On a cord-driven glove finger, a small eyelet comes out through the palm-side leather and is pulled toward the hand with up to 94 N. The outward pull is as much with the finger straight, and up to 188 N in a fist, where both ends of the cord run outward. This piece goes once round the finger and holds the eyelet in. Take the middle of the eyelet's 5 mm collar as datum: a hoop's face lies 2.5 mm behind it, and the finger's joint axis 21.6 mm behind. Leather gathers in the bent joint up to 14 mm from that axis. On the palm side the finger is a round of 12 mm radius, drawn out by 4 mm; on the back the piece crosses a padded shell of 14 mm outer radius, which is flat on each side, 12 mm from the finger's middle. It must lie flat enough not to catch on tools. Sixty are needed a year.

The job is to hold 188 N outward in a gap of about 5 mm between the gathered leather and the hoop. A nylon tape 5 mm wide and 0.5 mm thick fits the gap and sits right against the collar, so it also takes the backward pull on its edge. Two sides share the outward load: 188 / 2 / (5 × 0.5) = 38 MPa, which is low for nylon tape.

The band passes over the padded shell, so the same pull is spread along the back of the finger and doesn't cut in as a line. Its end climbs onto its start and laps it by 35°, about 9 mm, on the back. There the lap is clear of both the eyelet and the gripping side. Left loose, the lap would slip open, for it carries half the outward pull, 94 N. So it is closed with two bar tacks across the tape, of four stitches each, through both layers and into the pad: 94 / 8 = 12 N a stitch. They are sewn by hand with a curved needle, as the shell under the pad stops a machine's. The band is sewn to the leather and the pad under it, which keeps it from sliding toward the joint under the backward pull: the eyelet's body, 11 mm wide, lies behind the middle of the 19 mm of palm leather, so four stitches on each side of it take 94 / 8 = 12 N each, and bonded nylon thread of Tex 70 holds over 40 N. The strip is laser-cut and wrapped; the shape comes from the finger.

The model, in FreeCAD:

```python
"""Finger saddle band. The finger's middle line is x = y = 0 and z runs toward its tip; z = 0 lies 7.5 mm behind the middle of the eyelet's collar.
The middle of the finger's back lies 17.5 degrees from -y toward +x."""

import math
import FreeCAD as App
import Part
from FreeCAD import Vector

CLOTH = 0.8
FINGER = (12, 9.6, 26, ((70, 29), (20, 25)))
KEEL = 4  # a digit is cut this much deeper on the palm's side, for its guides
BAND_W = 5
BAND_T = 0.5
BAND_LAP = 35
PAD_FLAT = 1  # a pad runs straight this far between its bends
SHELL_T, SHELL_R = 1.2, 1


def sin(angle):
    return math.sin(math.radians(angle))


def cos(angle):
    return math.cos(math.radians(angle))


def rolled(runs, thickness, width, start):
    """A strip that is wrapped anticlockwise from start: runs of (straight, angle, inner radius)."""
    sides, ends = [], []
    for inset in (0, thickness):
        point, heading = Vector(start[0], start[1] + inset, 0), 0
        first, edges = point, []
        for straight, angle, radius in runs:
            if straight:
                corner = point + Vector(cos(heading), sin(heading), 0) * straight
                edges.append(Part.LineSegment(point, corner).toShape())
                point = corner
            r = radius + thickness - inset
            center = point + Vector(-sin(heading), cos(heading), 0) * r
            middle, end = [center + Vector(sin(a), -cos(a), 0) * r for a in (heading + angle / 2, heading + angle)]
            edges.append(Part.Arc(point, middle, end).toShape())
            point = end
            heading += angle
        sides.append(edges)
        ends.append((first, point))
    (outer_start, outer_end), (inner_start, inner_end) = ends
    outline = sides[0] + [Part.LineSegment(outer_end, inner_end).toShape()]
    outline += sides[1][::-1] + [Part.LineSegment(inner_start, outer_start).toShape()]
    return Part.Face(Part.Wire(outline)).extrude(Vector(0, 0, width))


def shoulder(size):
    """Where cloth that lies over a shell turns down to the digit's side: the angle from the back, and the height at which it runs straight again."""
    reach, side = size[0] + SHELL_T - SHELL_R, size[0] - CLOTH - SHELL_R
    angle = math.degrees(math.asin(side / math.hypot(reach, PAD_FLAT)) - math.atan2(PAD_FLAT, reach))
    return angle, reach * cos(angle) - PAD_FLAT * sin(angle)


def band(size):
    """Once round a digit from its back; its end climbs onto its start and laps it, where it is sewn down."""
    radius, ease, step = size[0] + SHELL_T + CLOTH, 4, BAND_T + 0.05
    run = math.sqrt((ease + step) ** 2 - ease ** 2)
    climb = math.degrees(math.atan2(run, ease))
    angle, rise = shoulder(size)
    turn, side = (90 - angle, SHELL_R + CLOTH), rise + KEEL
    runs = [
        (0, angle + BAND_LAP / 2, radius),
        (PAD_FLAT, *turn),
        (side, 180, size[0]),
        (side, *turn),
        (PAD_FLAT, angle - BAND_LAP / 2 - climb, radius),
        (run, climb, radius - ease),
        (step, BAND_LAP, radius + step - 1),
    ]
    return runs, BAND_T, BAND_W, (0, -radius - BAND_T)


result = rolled(*band(FINGER))
Part.show(result)
```
